Five power semiconductors on the mains side of a circuit board give off 19.5 W together. Keep their sink below 110 °C. A fan draws air through the unit along x, toward −x; it enters at 50 °C and leaves at 65 °C, and the sink stands about halfway.

z is from the board's top. The devices' backs lie in the plane y 41.5, facing +y, with M3 screws at x 55, 66, 83, 100 and 111, z 15. Their tops reach z 22.

Keep 2 mm from these neighbours:
- wound rings on the −y side, from y 26.5 down, centre z 11.5, radius 10.5;
- a lying capacitor on the +y side, axis y 59.5, z 11.5, radius 11;
- a choke from y 54;
- a small transformer on the −y side, from y 26.5 down, x 96 to 107, up to z 12;
- an earthed screw head at x 122.5, y 33, 5.6 mm across, up to z 2.4;
- the lid's insulation at z 30;
- an earthed spring ahead of x 46;
- a transformer from x 120.

A sensor 2 mm thick is glued to the rear end. The sink is live, at up to 375 V, and stands on the board, which is wave-soldered. One per unit, 100,000 a year.

Air runs along x, so fins along x suit it, and that is also the direction of an extrusion. The sink is a 68 mm length of aluminium 6063, sawn, drilled and tapped.

A web 4.5 mm thick and 24 mm high takes the devices. Eight 1 mm fins stand behind it. The lower five are 8 mm long and stop 2.5 mm from the wound rings; the sixth is 10.5 mm long. The top two reach 14 mm back over the rings and 10 mm forward over the devices, where there is free height.

The surface is about 245 mm × 68 mm = 0.0167 m². At 25 W/m²K, 19.5 W raises it 47 K above the air around it. Halfway through the unit that air is at about 58 °C, so the sink comes to 105 °C, only 5 K below the limit. In air at 65 °C it would reach 112 °C, 2 K too hot. This has to be tested in the real air stream.

The gaps are 2.1 mm, except for one of 3.4 mm at screw height, where the tapped holes break through and the screws can end. Two 2 mm holes in the web's underside take press-in solder pins, whose collars hold the sink 3 mm above the board.

The part in FreeCAD (millimetres):

```python
"""Primary heat sink. Its origin, at the middle of its length, the devices' face and the underside, lies at x 83, y 41.5, z 3 of the brief."""

import FreeCAD as App
import Part
from FreeCAD import Vector

M3 = 3
SINKS = {"primary": ((83, 41.5), 68), "output": ((167, 51.5), 24)}
SINK_H, SINK_WEB, SINK_LIFT, FIN_T, FIN_PITCH = 24, 4.5, 3, 1, 3.1
FIN_ZS = [k * FIN_PITCH for k in range(4)] + [SINK_H - FIN_T - k * FIN_PITCH for k in (3, 2, 1, 0)]  # the screws end in the middle gap
FIN_LS = [(8, 0)] * 5 + [(10.5, 0), (14, 10), (14, 10)]  # toward the wound rings, which they clear by 2.5, and over the devices
SINK_PIN_D, SINK_PIN_IN, SINK_PIN_DEPTH = 2, 6, 4
DEVICE_HOLE_Z = 15
DEVICES = {"Boost switch-1": ("TO-220", "primary", 55), "Boost diode-1": ("diode", "primary", 66), "Bridge-1": ("bridge", "primary", 83),
           "Bridge switch-1": ("TO-220", "primary", 100), "Bridge switch-2": ("TO-220", "primary", 111),
           "Rectifier switch-1": ("TO-220", "output", 161), "Rectifier switch-2": ("TO-220", "output", 173)}


def sink_pins(name):
    (x, y), length = SINKS[name]
    return [(x + side * (length / 2 - SINK_PIN_IN), y - SINK_WEB / 2) for side in (-1, 1)]


def sink_body(length):
    """The devices' face is at y 0 and the web lies toward -y."""
    web = Part.makeBox(length, SINK_WEB, SINK_H, Vector(-length / 2, -SINK_WEB, 0))
    fins = []
    for z, (near, far) in zip(FIN_ZS, FIN_LS):
        fins.append(Part.makeBox(length, near + SINK_WEB + far, FIN_T, Vector(-length / 2, -SINK_WEB - near, z)))
    body = web.multiFuse(fins).removeSplitter()
    edges = [e for e in body.Edges if abs(e.tangentAt(e.FirstParameter).x) > 0.99]
    return body.makeFillet(0.4, edges)


def sink_holes(name):
    """Mouths of the tapped holes (x, z) and of the pins' holes (x, y), about the sink's own origin."""
    middle = SINKS[name][0][0]
    return ([(x - middle, DEVICE_HOLE_Z - SINK_LIFT) for _, sink, x in DEVICES.values() if sink == name],
            [(x - middle, -SINK_WEB / 2) for x, _ in sink_pins(name)])


name = "primary"

tapped, pinned = sink_holes(name)
holes = [Part.makeCylinder(M3 / 2, SINK_WEB + 1, Vector(x, 0, z), Vector(0, -1, 0)) for x, z in tapped]
holes += [Part.makeCylinder(SINK_PIN_D / 2, SINK_PIN_DEPTH + 0.5, Vector(x, y, 0)) for x, y in pinned]
result = sink_body(SINKS[name][1]).cut(holes)
Part.show(result)
```
